This is the top half of a toy ball's lattice cage. In flight it hangs on the spinning core. Heights are from the ball's centre.

- Lower half: seam at 0. Seven lugs, 2.6 mm wide, at 25.7° and every 51.4° on, reach in to radius 41.45 mm with square catches at −2.15. A lip of 42.6 mm radius rises 1.2 mm, with 1.4 mm gaps at 11.8° and every 51.4° on.
- Core: a 2 mm pin on the axis, tip at 41.9. The core needs 0.4 mm of upward float, ending on a hardened disc, 2 x 0.3 mm, that this part holds. The core's cover is flat at 38.0, with a 12.8 mm radius, a 2.4 mm rounded edge and a 5 mm recess round the pin, down to 37.3. Four vanes on the core spin past the seam at up to 38.2 mm radius, and its lamp arc reaches 38.2 mm from the centre.
- Charging socket and button: 7 mm either side of the axis, tops at 39.9. The plug's body is 10.6 x 8.5 mm, short side radial.

A thumb presses the pole with 30 N, and pulling the plug lifts the core with up to 25 N. No mould slides. We need 300,000 yearly.

Thumb and plug load this half in different ways. Once the spokes have bent through the 0.4 mm of float, the thumb's load goes through 0.9 mm of hub onto the disc, at most 9.5 MPa over its 2 mm face, so the three spokes can be only 1.1 mm thick. Their undersides at 40.7 clear the socket by 0.8 mm, or 0.4 mm in flight. The plug's pull would bend them, so the ring round them has a foot at 38.7. The rising cover lands on it after about 0.9 mm.

A 5 mm knob leaves 0.25 mm beside the plug's body. The pin runs in a 2.2 mm bore.

Polypropylene suits the catches. Seven loops, 0.8 mm thick where they leave the band and 0.7 mm at the foot, hang behind it and spring over the lugs with roughly 0.55 mm of hold. Their slanted flanks let a spinning part glance off. The rest is lattice with 1.0 mm ribs, moulded with core and cavity meeting in every cell, so no slides are needed.

The model, in FreeCAD:

```python
"""Upper cage."""

import math
import FreeCAD as App
import Part
from FreeCAD import Vector

BALL_D, BALL_H = 86.4, 88.6
CENTRE_Z = 45.1  # the lower hub stands further out than the upper one
DRAFT = math.tan(math.radians(1))
RIB_TAPER = 0.6
LOW_DRAFT = math.tan(math.radians(RIB_TAPER))
CAGE_R, CAGE_INNER_R = 42.9, 41.6
BAND_H, BAND_INNER_R, SEAM_CHAMFER, BAND_CHAMFER = 3.6, 42.1, 0.15, 0.2
LIP_R, LIP_H, LIP_PLAY = 42.6, 1.2, 0.1
PAIRS = 7
PAIR_ANGLE = 360 / PAIRS
RIB_W, RUNG_D, RUNG_R, RUNG_LAND = 1.0, 0.9, 42.3, 0.5
RIB_ANGLE = 11.8  # from the middle of a narrow column to its rib, at the band
NARROW_RUNGS = [(12.5, RIB_ANGLE), (24, RIB_ANGLE), (35.5, 11.5), (47, 11), (58.5, 10.5), (70, 9)]  # latitude, angle of the rib there
WIDE_RUNGS = [(16.5, RIB_ANGLE), (29.5, 12.8), (41, 13.6), (53, 14.8), (64, 16)]
RING_R, RING_INNER_R, RING_Z, RING_RIB_ANGLE = 12.4, 11.3, 40.6, 10
RING_TOP = 41.8
SPOKES, SPOKE_W, SPOKE_ANGLE, WINDOW_CORNER = 3, 1.8, 18, 1.6
SPOKE_Z, SPOKE_PARTING, RING_FOOT = 40.7, 41.2, 38.7
HUB_D, KNOB_D, HUB_TOP = 6.6, 5.0, BALL_H - CENTRE_Z
BAIL_R0, BAIL_R1, BAIL_W, BAIL_FLANK, BAIL_WINDOW = 41.2, 42.06, 8.4, 38, 3.0
CATCH_Z = -2.3
KEY_W = 1.2
REBATE_H = LIP_H + 2 * LIP_PLAY
PIVOT_BORE = 2.2
FLOAT = 0.4
TOP_PIN_L, TOP_PIN_Z, TOP_BOSS_D, TOP_BOSS_Z = 7, 34.9, 4.0, 38.0
PLATE_T = 0.3
PLATE_SEAT = 1.94
TOP_PLATE_Z = TOP_PIN_Z + TOP_PIN_L + FLOAT

ORIGIN, X_AXIS, Y_AXIS, Z_AXIS = Vector(0, 0, 0), Vector(1, 0, 0), Vector(0, 1, 0), Vector(0, 0, 1)


def polar(radius, angle):
    return radius * math.cos(math.radians(angle)), radius * math.sin(math.radians(angle))


def along(line, x):
    """The value at x on a line of (x, value) points."""
    line = sorted(line)
    x = min(max(x, line[0][0]), line[-1][0])
    return next(a[1] + (b[1] - a[1]) * (x - a[0]) / (b[0] - a[0]) for a, b in zip(line, line[1:]) if x <= b[0])


def polygon(points):
    """A flat face from its corners."""
    corners = [Vector(*point) for point in points]
    return Part.Face(Part.makePolygon(corners + corners[:1]))


def arc(radius, start, end, level, centre=(0, 0)):
    """A level arc from one angle to another."""
    middle = Vector(centre[0], centre[1], level)
    return Part.Arc(*[middle + Vector(*polar(radius, angle), 0) for angle in (start, (start + end) / 2, end)])


def joined(arcs):
    """A closed wire of arcs, with straight lines across the gaps between them."""
    edges = []
    for a, b in zip(arcs, arcs[1:] + arcs[:1]):
        edges.append(a.toShape())
        if (b.StartPoint - a.EndPoint).Length > 1e-6:
            edges.append(Part.LineSegment(a.EndPoint, b.StartPoint).toShape())
    return Part.Wire(edges)


def around(shape, count, start=0):
    """Copies of a shape, evenly spaced about Z."""
    return [shape.rotated(ORIGIN, Z_AXIS, start + k * 360 / count) for k in range(count)]


def turned(points):
    """A body of revolution about Z from (radius, height) points, with its seam in the middle of a rib."""
    body = polygon([(r, 0, z) for r, z in points]).revolve(ORIGIN, Z_AXIS, 360)
    return body.rotated(ORIGIN, Z_AXIS, RIB_ANGLE)


RIB_PATH = [(CAGE_R + 2, RIB_ANGLE), *((polar(RUNG_R, lat)[0], angle) for lat, angle in NARROW_RUNGS + WIDE_RUNGS), (RING_R - 0.4, RING_RIB_ANGLE)]


def parting(rungs):
    """Radius and height of the line on which the mould shuts in one column: level through each rung, sloping across each cell."""
    line = [(CAGE_R + 2, BAND_H - BAND_CHAMFER), (BAND_INNER_R - 0.05, BAND_H - BAND_CHAMFER)]
    for r, z in (polar(RUNG_R, lat) for lat, _ in rungs):
        line += [(r + RUNG_LAND, z), (r - RUNG_LAND, z)]
    return line + [(RING_R - 0.4, RING_Z)]


def rib_edge(r, wide, width=0.0):
    """Where the edge of a rib of that width lies at radius r, seen from a column that is centred on +X."""
    angle = along(RIB_PATH, r)
    return polar(r, (PAIR_ANGLE / 2 - angle if wide else angle) - math.degrees(width / 2 / r))


def column(wide, rib_w):
    """The opening between two ribs, drafted both ways from the parting line."""
    line = parting(WIDE_RUNGS if wide else NARROW_RUNGS)
    corners = [polar(RUNG_R, lat)[0] for lat, _ in (NARROW_RUNGS if wide else WIDE_RUNGS)[1:]]
    side = [(*rib_edge(r, wide, rib_w), along(line, r)) for r in sorted([r for r, _ in line] + corners, reverse=True)]

    def outline(level=None):
        half = side if level is None else [(x, y + abs(level - z) * DRAFT, level) for x, y, z in side]
        return half + [(x, -y, z) for x, y, z in reversed(half)]

    low, middle, high = outline(-1), outline(), outline(CAGE_R + 1)
    flanks = [(a[k - 1], a[k], b[k], b[k - 1]) for a, b in ((low, middle), (middle, high)) for k in range(len(middle))]
    opening = Part.Solid(Part.Shell([polygon(points) for points in (low, high, *flanks)]))
    ring = turned([(0, -2), (RING_R - RING_Z * LOW_DRAFT, -2), (RING_R, RING_Z), (RING_R - 0.05, CAGE_R + 2), (0, CAGE_R + 2)])
    opening = opening.cut(ring.rotated(ORIGIN, Z_AXIS, 180)).removeSplitter()
    return opening.rotated(ORIGIN, Z_AXIS, PAIR_ANGLE / 2 if wide else 0)


def dome():
    """Lattice and half of the band: what both halves of the cage share."""
    outer, inner = (math.degrees(math.acos((RING_R - 0.6) / r)) for r in (CAGE_R, CAGE_INNER_R))
    section = Part.Face(joined([arc(CAGE_R, 0, outer, 0), arc(CAGE_INNER_R, inner, 0, 0)]))
    half = section.rotated(ORIGIN, X_AXIS, 90).revolve(ORIGIN, Z_AXIS, 360).rotated(ORIGIN, Z_AXIS, RIB_ANGLE + 5)
    bars = []
    for rungs, wide in ((NARROW_RUNGS, False), (WIDE_RUNGS, True)):
        half = half.cut(around(column(wide, RIB_W), PAIRS))
        for lat, angle in rungs:
            r, z = polar(RUNG_R, lat)
            centre = Vector(r, 0, z)
            # The seam of a rung lies on top, clear of the parting line
            circle = Part.makeCircle(RUNG_D / 2, centre, Y_AXIS).rotated(centre, Y_AXIS, -90)
            bar = Part.Face(Part.Wire([circle])).revolve(ORIGIN, Z_AXIS, PAIR_ANGLE - 2 * angle if wide else 2 * angle)
            bars += around(bar, PAIRS, angle if wide else -angle)
    half = half.multiFuse(bars).removeSplitter()
    r, top = BALL_D / 2, BAND_H - BAND_CHAMFER
    band = turned([(BAND_INNER_R + top * DRAFT, 0), (r - SEAM_CHAMFER, 0), (r, SEAM_CHAMFER), (r - top * DRAFT, top),
                   (r - top * DRAFT - BAND_CHAMFER, BAND_H), (BAND_INNER_R + BAND_CHAMFER, BAND_H), (BAND_INNER_R, top)])
    return half.fuse(band).removeSplitter()


def window(level):
    """Outline of the window between two spokes, the first of them on +X; it widens both ways from the parting."""
    grow = abs(level - SPOKE_PARTING) * LOW_DRAFT
    hub, ring, corner = HUB_D / 2 - grow, RING_INNER_R + grow, WINDOW_CORNER + grow
    offset = SPOKE_W / 2 - grow + corner
    near = math.degrees(math.asin(offset / (hub + corner)))
    far = math.degrees(math.asin(offset / (ring - corner)))
    gap = 360 / SPOKES
    return joined([
        arc(corner, near + 180, 270, level, polar(hub + corner, near)),
        arc(corner, -90, far, level, polar(ring - corner, far)),
        arc(ring, far, gap - far, level),
        arc(corner, gap - far, gap + 90, level, polar(ring - corner, gap - far)),
        arc(corner, gap + 90, gap - near + 180, level, polar(hub + corner, gap - near)),
        arc(hub, gap - near, near, level),
    ])


def pole(inside, outside):
    """Hub, spokes and ring, dome up, from their inner and outer line."""
    r = RING_R - 0.08
    wheel = turned([*inside, (r - 0.02, inside[-1][1]), (r, RING_Z), (r - 0.05, RING_TOP - 0.25), (r - 0.3, RING_TOP), *outside])
    opening = Part.makeLoft([window(SPOKE_PARTING + rise) for rise in (-4, 0, 4)], True, True)
    return wheel.cut(around(opening, SPOKES, SPOKE_ANGLE)).removeSplitter()


def bail_outline(level):
    """Outline of a bail on +X, drafted downward from the top of the band."""
    inset = (BAND_H - BAND_CHAMFER - level) * LOW_DRAFT
    r0, r1 = BAIL_R0 + inset, BAIL_R1 - inset
    normal = 180 - BAIL_FLANK
    nx, ny = polar(1, normal)
    reach = BAIL_R1 * nx + BAIL_W / 2 * ny - inset
    a0, a1 = (normal - math.degrees(math.acos(reach / r)) for r in (r0, r1))
    return joined([arc(r1, -a1, a1, level), arc(r0, a0, -a0, level)])


def make_upper_cage():
    top = BAND_H - BAND_CHAMFER
    # A loop hangs behind the band in each wide column; its slanted flanks let a vane glance off
    bail = Part.makeLoft([bail_outline(top), bail_outline(-BAND_H)], True, True)
    x, wide = BAIL_R0 - 1, (BAIL_WINDOW + 0.25) / 2
    narrow = wide - 2 * BAND_H * DRAFT
    gap = polygon([(x, -narrow, CATCH_Z), (x, narrow, CATCH_Z), (x, wide, CATCH_Z + 2 * BAND_H), (x, -wide, CATCH_Z + 2 * BAND_H)])
    bail = bail.cut(gap.extrude(Vector(3, 0, 0)))
    bail = bail.cut(turned([(BAIL_R1 - 0.3, -BAND_H), (BAIL_R1 + 0.3, -BAND_H), (BAIL_R1 + 0.3, 0.9 - BAND_H)]))
    r = BAIL_R1 - 0.04
    a0, a1 = (math.degrees(math.asin((BAIL_W - 1) / 2 / radius)) for radius in (r, LIP_R))
    root = Part.Face(joined([arc(LIP_R, -a1, a1, REBATE_H), arc(r, a0, -a0, REBATE_H)]))
    bail = bail.fuse(root.extrude(Vector(0, 0, top - REBATE_H))).removeSplitter()

    # Room for the lip of the lower half; every second rib runs on through it as a key
    r = LIP_R + LIP_PLAY
    rebate = turned([(CAGE_INNER_R - 0.5, 0), (r, 0), (r - 0.05, REBATE_H), (CAGE_INNER_R - 0.5, REBATE_H)])
    key = Part.makeBox(3, KEY_W, BAND_H, Vector(BAND_INNER_R - 1.5, -KEY_W / 2, -BAND_H / 2))
    rebate = rebate.cut(around(key, PAIRS, RIB_ANGLE))

    cage = dome().cut(rebate).removeSplitter()
    cage = cage.multiFuse(around(bail, PAIRS, PAIR_ANGLE / 2)).removeSplitter()
    # Flat spokes, level with the ring, and a knob that takes the thumb
    # The ring's foot runs just clear of the cover; when the charging plug is pulled, it stops the core and spares the spokes
    boss, knob = TOP_BOSS_D / 2, KNOB_D / 2
    cage = cage.fuse(pole([(0, TOP_BOSS_Z), (boss, TOP_BOSS_Z), (boss + 0.05, SPOKE_Z), (RING_INNER_R - 0.3, SPOKE_Z), (RING_INNER_R + 0.15, RING_FOOT)],
                          [(knob, RING_TOP), (knob - 0.35, HUB_TOP - 0.6), (knob - 1.1, HUB_TOP), (0, HUB_TOP)])).removeSplitter()
    # Bore for the top pin; in flight the plate in its end comes down by the float, onto the pin's tip
    r, seat, floor = PIVOT_BORE / 2, PLATE_SEAT / 2, TOP_PLATE_Z + PLATE_T
    bore = turned([(0, TOP_BOSS_Z), (r + 0.45, TOP_BOSS_Z), (r, TOP_BOSS_Z + 0.6), (r, TOP_PLATE_Z - 0.2), (seat, TOP_PLATE_Z), (seat, floor), (0, floor)])
    return cage.cut(bore).removeSplitter()


result = make_upper_cage()
Part.show(result)
```
